- Protects the back of a guitar's neck from the metal jaw of a clamp-on capo, and helps stop the capo sliding.
- The metal seat is 14 mm wide and slightly drafted. It is one bent surface: an arm that slopes down at 51°, 0.8 mm above the pivot's line, a hollow elbow of 7 mm radius, and a jaw 22.7 mm below the pivot that rises 2.5° toward its nose.
- Measured from the capo's pivot along each face, the arm is free from 11.4 mm outward; nearer in, a stop lands on it. The jaw's face is flat to 49.9 mm, where its nose rounds off, and the metal ends at 51.2 mm.
- The jaw's lever turns on the pivot by an eye that lies beside the seat. On that side (+y in the program), from 3.7 mm off the middle outward, a gusset of the eye runs out into the arm about 14 mm from the pivot. At 12.5 mm from the pivot and 6.5 mm off the middle, it stands 0.3 mm proud of the seat.
- The neck's back is rounded. It presses with up to 52 N, centred 33 to 38 mm from the pivot, and may also lean on the arm.
- Every millimetre of thickness is lost from the jaw's opening.
- Lacquered necks must not stain. Sweat, -10 to 60 °C.
- 200,000 a year.

Thickness costs opening, so this is a thin strip: 1.5 mm of non-staining nitrile rubber, 60 Shore A. It only has to cushion a smooth, rounded neck.

It starts 12.5 mm down the arm, just clear of the stop, follows the elbow and ends 49 mm along the jaw, well past the middle of the widest neck. Covering the arm as well keeps metal off a neck that leans against it.

A flat strip glued into the hollow elbow would try to straighten and peel. So the pad is compression moulded in its bent shape, with a 5.5 mm radius on its face where the seat has 7 mm. Its back copies the seat's draft and, at the upper end, is hollowed to fit over the gusset, which would otherwise lift that corner off the metal.

The pad is 13 mm wide, half a millimetre inside the metal on each side, and its edges are rounded by 0.7 mm so they do not catch as the capo slides over the neck.

CAD program (CadQuery, mm):

```python
"""Neck pad."""

from math import cos, hypot, radians, sin, tan
import cadquery as cq

WIDTH = 14
HALF = WIDTH / 2
EDGE_R = 0.8
DRAFT, SHORT_DRAFT = 1.5, 3  # in the deep and the shallow half of each die
ROOM_R = 8.2  # radius of the lever's eye round the pivot, where the gusset's line starts
EYE_GAP = 0.2
TAIL, TAIL_TOP = 19, 93  # the eye's tail down the arm, and the slope of its upper gusset
NECK_PARTING = HALF - 3.3
EYE_Y = HALF + EYE_GAP
ARM_SLOPE, ARM_TOP = 51, 0.8
JAW_SLOPE, JAW_TOP = -2.5, -22.7
ELBOW_R = 7
PAD_WIDTH = 13
NECK_PAD_T, NECK_PAD_START, NECK_PAD_END, NECK_PAD_R = 1.5, 12.5, 49, 0.7
SEAT_DEPTH = 5  # how much of the lever is drawn under the pad's seat


def slanted(angle):
    """Axes that fall to the left at this angle: (along from the pivot, above that line) gives (x, z)."""
    c, s = cos(radians(angle)), sin(radians(angle))
    return lambda along, above: (-along * c - above * s, -along * s + above * c)


def meet(angle_a, above_a, angle_b, above_b):
    """Where two slanted lines cross."""
    turn = radians(angle_b - angle_a)
    return slanted(angle_a)((above_b - above_a * cos(turn)) / sin(turn), above_a)


def rise(length, angle=DRAFT):
    return length * tan(radians(angle))


arm = slanted(ARM_SLOPE)
ELBOW_AXIS = meet(ARM_SLOPE, ARM_TOP + ELBOW_R, JAW_SLOPE, JAW_TOP + ELBOW_R)


def elbow_along(slope):
    """How far along a slanted line the elbow's axis lies."""
    x, z = ELBOW_AXIS
    return -x * cos(radians(slope)) - z * sin(radians(slope))


def section_plane(slope):
    """The plane square to a slanted line at the elbow's axis: (y, above the axis), facing back up the line."""
    x, z = ELBOW_AXIS
    normal = (cos(radians(slope)), 0, sin(radians(slope)))
    return cq.Workplane(cq.Plane(origin=(x, 0, z), xDir=(0, 1, 0), normal=normal))


def bar(section, past=0):
    """A section that runs down the arm, round the elbow and along the jaw, this far past the pad's ends."""
    arm_length = elbow_along(ARM_SLOPE) - NECK_PAD_START + past
    jaw_length = NECK_PAD_END - elbow_along(JAW_SLOPE) + past
    on_arm = section_plane(ARM_SLOPE).placeSketch(section).extrude(arm_length)
    elbow = section_plane(ARM_SLOPE).placeSketch(section).revolve(ARM_SLOPE - JAW_SLOPE, (0, 0, 0), (1, 0, 0))
    on_jaw = section_plane(JAW_SLOPE).placeSketch(section).extrude(-jaw_length)
    return on_arm.union(elbow).union(on_jaw)


def gusset():
    """The gusset of the eye's tail, which rises out of the seat at the pad's upper end."""
    block = (
        section_plane(ARM_SLOPE)
        .polyline([
            (NECK_PARTING, -ELBOW_R),
            (EYE_Y, -ELBOW_R + rise(EYE_Y - NECK_PARTING)),  # under the eye the deep half's draft runs on
            (EYE_Y, -ELBOW_R - 2),
            (NECK_PARTING, -ELBOW_R - 2),
        ])
        .close()
        .extrude(elbow_along(ARM_SLOPE) - NECK_PAD_START + 1)
    )
    x, z = meet(TAIL_TOP, ROOM_R, ARM_SLOPE, ARM_TOP + 0.7)
    end_x, end_z = arm(TAIL, ARM_TOP - 1)
    dx, dz = end_x - x, end_z - z
    slope = cq.Plane(
        origin=(x, NECK_PARTING, z),
        xDir=(dx, 0, dz),
        normal=(dz, rise(hypot(dx, dz), SHORT_DRAFT), -dx),
    )
    return block.intersect(cq.Workplane(slope).rect(60, 60).extrude(-20))


# the lever's drafted seat, with its rounded edges
seat_section = (
    cq.Sketch()
    .polygon([
        (NECK_PARTING, -ELBOW_R),
        (-HALF, -ELBOW_R - rise(NECK_PARTING + HALF)),
        (-HALF, -ELBOW_R - SEAT_DEPTH),
        (HALF, -ELBOW_R - SEAT_DEPTH),
        (HALF, -ELBOW_R - rise(HALF - NECK_PARTING, SHORT_DRAFT)),
        (NECK_PARTING, -ELBOW_R),
    ])
    .vertices("<X or >X")
    .fillet(EDGE_R)
    .reset()
)
seat = bar(seat_section, past=1).union(gusset())

pad_section = cq.Sketch().push([(0, -ELBOW_R)]).rect(PAD_WIDTH, 2 * NECK_PAD_T).reset()
pad = (
    bar(pad_section)
    .faces("|Y or <X or >X")
    .edges()
    .fillet(NECK_PAD_R)
    .cut(seat)  # its back copies the drafted seat
)

result = pad
```
